Four feet carry an 850 g quadcopter on grass and gravel, one under each arm. We need 20,000 a year, stuck on by hand.

Each foot goes on the flat underside of an arm, centred 26 mm inboard of the motor's axis. The flat is at least 10.4 mm wide there. The motor's screw heads lie within 12.4 mm of its axis; keep off them. Elsewhere under the frame, the lowest screw heads hang 7.15 mm below the arm's underside. They should stay clear of the ground when the craft stands, and the feet should give by at least 4 mm before the heads touch in a hard landing.

The foot has to be both leg and cushion, so it is one block of firm foam, 12 mm high. That leaves 12 − 7.15 = 4.85 mm under the screw heads, so the foam can give 40% of its height before they touch.

In plan it is 24 x 10 mm, which fits the 10.4 mm flat. Its outer end stops 14 mm from the motor axis, clear of the heads. Corners of 3.5 mm radius leave less to catch and peel. At rest each foot carries 2.1 N on about 230 mm², or 9 kPa, so it hardly sinks; how it takes a hard landing needs a drop test.

Self-adhesive foam sheet, blanked on a steel-rule die, gives a finished foot in one stroke.

The part in CadQuery (millimetres):

```python
"""Landing pad."""

import cadquery as cq

FOOT_L, FOOT_W, FOOT_R = 24, 10, 3.5  # firm EVA foam, 50 Shore C
FOOT_T = 12  # it can give 40% before the lowest screw heads meet the ground


def make_landing_pad():
    return (
        cq.Workplane("XY")
        .rect(FOOT_L, FOOT_W)
        .extrude(FOOT_T)
        .edges("|Z")
        .fillet(FOOT_R)
    )


result = make_landing_pad()
```
